The last gear in a toy tank's drive turns an axle 2.6 times slower than the 10-tooth pinion that drives it. That pinion is module 0.6, 20°, with a profile shift of +0.3 and roots deepened to a 2.34 mm radius; its axis is 10.8 mm from the axle, and its teeth run from 5.4 to 13.15 mm from the tank's middle plane, with a disc of 8.3 mm radius on the inner side of 5.4 mm. The axle offers a knurled 3.7 mm seat from 6.2 to 12.7 mm, ending at a collar, and end float can bring it 0.45 mm nearer the disc. The gear must pass 0.26 N m when a child twists the wheels; 200,000 a year, in grease.

The ratio asks for 26 teeth, and a profile shift of −0.3 matches the pinion's at the given centre distance. At the 7.8 mm pitch radius, 0.26 N m is 33 N on a tooth.

I use the whole seat, 6.5 mm of face, which brings the tooth stress to about 33 / (6.5 × 0.6 × 0.21) = 40 MPa with the whole load at one tooth's tip. The form factor is only 0.21, because the negative shift, the backlash and the extra length make the tooth slender. Moulded PA6 yields at about 45 MPa once it is damp, so it bears an occasional twist with little to spare; it takes shocks well. The teeth are also 0.15 module longer than standard, to a tip radius of 8.3 mm, and use the pinion's deepened roots for more overlap.

The inner face sits 0.8 mm from the disc, and end float still leaves 0.35 mm. Rim and hub are joined by a 1.6 mm web in the middle, so there is no thick section to sink and pull the teeth out of round. The hub is 7.4 mm across, with a 3.69 mm bore: the knurl bites while the hub is hardly stretched. A 0.3 mm chamfer leads it onto the seat.

The part in CadQuery (millimetres):

```python
"""Axle gear."""

import math
import cadquery as cq

RIB = 1.2
DRAFT = 0.6  # degrees, on walls, ribs and bosses
PRESS = 0.01  # a plastic bore is this much smaller than its seat: the knurl cuts splines that carry the torque, and the hub is hardly stretched
AXLE_D = 3.5
MODULE, PRESSURE_ANGLE, BACKLASH, SHIFT = 0.6, 20, 0.1, 0.3
AXLE_TEETH = 26
LONG_TOOTH, ROOT_FLARE = 0.15, 0.08  # the last stage's teeth reach deeper, in modules; moulded teeth widen at the root
BORE_LEAD_IN = 0.3
WEB_T = 1.6
AXLE_GEAR_FROM, AXLE_GEAR_TO, AXLE_HUB_D = 6.2, 12.7, 7.4
SEAT_RISE = 0.2
SIDES = (-1, 1)


def post(d, root, tip, draft=DRAFT):
    """A round boss or core pin, d across at its tip and drafted toward its root."""
    height = abs(tip - root)
    root_r = d / 2 + math.tan(math.radians(draft)) * height
    return cq.Workplane(
        obj=cq.Solid.makeCone(root_r, d / 2, height, cq.Vector(0, 0, root), cq.Vector(0, 0, tip - root))
    )


def gear_outline(plane, teeth, shift, flare=0.0, addendum=1.0, dedendum=1.25):
    """Involute teeth, the first of them on +x."""
    alpha = math.radians(PRESSURE_ANGLE)
    pitch = MODULE * teeth / 2
    base, root, tip = pitch * math.cos(alpha), pitch + MODULE * (shift - dedendum), pitch + MODULE * (shift + addendum)
    thick = MODULE * (math.pi / 2 + 2 * shift * math.tan(alpha)) - BACKLASH

    def polar(r, turn):
        return r * math.cos(turn), r * math.sin(turn)

    def flank(r, way, middle=0.0):
        lean = math.acos(min(base / r, 1))
        return polar(r, middle + way * (thick / 2 / pitch + math.tan(alpha) - alpha - math.tan(lean) + lean))

    half_way = base + (tip - base) * 0.4
    step = 2 * math.pi / teeth
    outline = plane.moveTo(*flank(root, -1, -flare / root))
    for k in range(teeth):
        middle = k * step
        outline = (
            outline.lineTo(*flank(base, -1, middle))
            .threePointArc(flank(half_way, -1, middle), flank(tip, -1, middle))
            .threePointArc(polar(tip, middle), flank(tip, 1, middle))
            .threePointArc(flank(half_way, 1, middle), flank(base, 1, middle))
            .lineTo(*flank(root, 1, middle + flare / root))
            .threePointArc(polar(root, middle + step / 2), flank(root, -1, middle + step - flare / root))
        )
    return outline.close()


def rim_bore(teeth):
    return MODULE * (teeth - 3) - 2 * RIB


def gear_wheel(teeth, z0, z1, hub_d, **tooth):
    """A moulded wheel with a web in its middle, between rim and hub."""
    middle = (z0 + z1) / 2
    wheel = gear_outline(cq.Workplane("XY", origin=(0, 0, z0)), teeth, -SHIFT, **tooth).extrude(z1 - z0)
    for way, face in zip(SIDES, (z0, z1)):
        wheel = wheel.cut(post(rim_bore(teeth), face, middle + way * WEB_T / 2))
        wheel = wheel.union(post(hub_d, middle, face))
    return wheel


bore = (
    cq.Workplane("XY", origin=(0, 0, AXLE_GEAR_FROM))
    .circle((AXLE_D + SEAT_RISE - PRESS) / 2)
    .extrude(AXLE_GEAR_TO - AXLE_GEAR_FROM)
)
bore_mouth = cq.selectors.BoxSelector(
    (-AXLE_D, -AXLE_D, AXLE_GEAR_TO - 0.1), (AXLE_D, AXLE_D, AXLE_GEAR_TO + 0.1), boundingbox=True
)

result = (
    gear_wheel(AXLE_TEETH, AXLE_GEAR_FROM, AXLE_GEAR_TO, AXLE_HUB_D, flare=ROOT_FLARE, addendum=1 + LONG_TOOTH)
    .cut(bore)
    .edges(bore_mouth)
    .chamfer(BORE_LEAD_IN)
)
```
